Our robot's first axis must turn 180° each way, so its stop has to swing aside. Please design the swinging lever.

Zero is its pivot, a shoulder screw Ø12 with 20 mm between seat and head. The robot's axis lies 315 mm away along x. A round peg, Ø36, circles that axis at a radius of 235 mm and carries the lever from one side to the other. At 27.5° either way a rubber block stops it. The block is 36 mm long, centred 60 mm out, and its face lies 14 mm from the line through the pivot.

A fixed gear case begins 114 mm from the pivot. The peg then pushes with 36 kN, 74 mm out; a runaway brings more. Dust and splashes reach it. Make 300 a year.

The nose must always catch the peg. With a reach of 95 mm its tip stands 220 mm from the robot's axis when it points there, and the nose still comes to 232 mm when the lever lies against a block. The peg's outer side runs at 253, so they overlap by at least 21 mm and the peg can't slip past. The gear case is still 19 mm away.

The blocks' position sets the nose at 28 mm wide. Its straight flank runs to 81 mm, so the peg lands on a flat at 74. That spot lies over the rubber block, and the lever is mostly squeezed: bending at the block's middle is 36 kN × 14 mm on a 28 × 19.8 section, about 190 MPa.

I mill it from flat C45 bar and leave it unhardened, so that a runaway dents it and doesn't crack it. The thickness of 19.8 leaves 0.2 mm under the screw's head, and the hole of 12.1 lets it swing freely. A round hub of Ø40 keeps 14 mm of steel about the hole, and 10 mm fillets lead into the nose.

The part in CadQuery (millimetres):

```python
"""Stop dog. Swings aside before the peg, so that J1 reaches half a turn each way."""

import cadquery as cq

PIVOT_D = 12
DOG_NOSE = 14
DOG_T, DOG_HUB, DOG_REACH = 19.8, 20, 95

nose = (
    cq.Workplane("XY")
    .center(DOG_REACH / 2 - DOG_NOSE / 2, 0)
    .slot2D(DOG_REACH + DOG_NOSE, 2 * DOG_NOSE)
    .extrude(DOG_T)
)

dog = (
    cq.Workplane("XY")
    .circle(DOG_HUB)
    .extrude(DOG_T)
    .union(nose)
    .edges("|Z")
    .edges("<X")
    .fillet(10)
)

# pivot hole
dog = dog.faces(">Z").workplane(origin=(0, 0, DOG_T)).hole(PIVOT_D + 0.1)

result = dog
```
